Where the cables enter a robot's hollow iron arm they need something soft round them, or the edge of the casting will saw through.

The opening is 103 wide and 160 high with R40 corners, in a wall at least 24 thick. From its centre, the main harness, 42 mm thick, passes 1.5 to the left and 20 up. A second conduit of 34.5 mm passes 1.5 to the left and 19 down. Both run square through the opening.

The cables are already drawn through, plugs and all, when your part goes in. It should stay put without screws or glue, and come out again for repairs. Expect wet dust and traces of gear oil. One per robot, 300 robots a year.

Oil and the need to squeeze it in both point to NBR. The shape is the same all the way through, so it is cut by water jet from 20 mm slab and needs no mould at 300 a year. A laser would char rubber this thick.

The outline is drawn 2 mm larger than the opening all round, 107 × 164 with R42 corners. Pushed in, the rubber is squeezed by 4 mm each way and holds itself.

The two cables lie 39 mm apart, while their radii add up to 38.25. Two separate holes as tight as the cables would leave a web of 0.75 mm, which would tear; with 0.5 mm of clearance round each cable they would run into each other. So there is one egg-shaped hole, 43 mm across at the harness and 35.5 at the conduit, 0.5 mm clear of each all round before the rubber is squeezed.

A 1 mm slit runs from the harness's place to the top edge. The grommet opens there to go round cables that are already in place, and the squeeze of the opening closes it again.

CAD program (FreeCAD, mm):

```python
"""Link grommet. X runs across the opening, Y up it and Z through it; the opening's centre lies at X -283.5, Y -25."""

import math
import FreeCAD as App
import Part
from FreeCAD import Vector


def polar(radius, angle):
    return radius * math.cos(math.radians(angle)), radius * math.sin(math.radians(angle))


HARNESS = 42
CONDUIT = 34.5
CONDUIT_OFFSET = 39
GROMMET = 20
WINDOWS = {"Link": ((-335, -232, -105, 55, 40), (104, -285, -5), -90),  # the harness's ways in and out: opening, the harness's place, the way to the conduit beside it
           "Elbow": ((-318, -236, -62, 62, 30), (912, -266, 20), -132)}


def oblong(x0, x1, y0, y1, radius=0):
    """A block as thick as the grommet, its upright edges rounded if a radius is given."""
    block = Part.makeBox(x1 - x0, y1 - y0, GROMMET, Vector(x0, y0, 0))
    if radius:
        block = block.makeFillet(radius, [e for e in block.Edges if e.BoundBox.ZLength > GROMMET / 2])
    return block


def egg(r0, distance, r1):
    """Two circles on the x axis and the lines that touch both."""
    angle = math.degrees(math.acos((r0 - r1) / distance))
    (x0, y0), (x1, y1) = polar(r0, angle), polar(r1, angle)
    a, b = Vector(x0, y0, 0), Vector(x0, -y0, 0)
    c, d = Vector(distance + x1, -y1, 0), Vector(distance + x1, y1, 0)
    return Part.Face(Part.Wire([
        Part.Arc(a, Vector(-r0, 0, 0), b).toShape(),
        Part.LineSegment(b, c).toShape(),
        Part.Arc(c, Vector(distance + r1, 0, 0), d).toShape(),
        Part.LineSegment(d, a).toShape(),
    ]))


def cable_way():
    """An opening that guides the harness, at its origin, and the conduit beside it."""
    return egg(HARNESS / 2 + 0.5, CONDUIT_OFFSET, CONDUIT / 2 + 0.5)


name = "Link"

(y0, y1, z0, z1, corner), (_, y, z), angle = WINDOWS[name]
grommet = oblong(y0 - 2, y1 + 2, z0 - 2, z1 + 2, corner + 2)  # drawn free: the window squeezes it shut
way = cable_way().extrude(Vector(0, 0, GROMMET))
way.Placement = App.Placement(Vector(y, z, 0), App.Rotation(Vector(0, 0, 1), angle))
grommet = grommet.cut(way)
grommet = grommet.cut(oblong(y - 0.5, y + 0.5, z, z1 + 3))

result = grommet.removeSplitter()
Part.show(result)
```
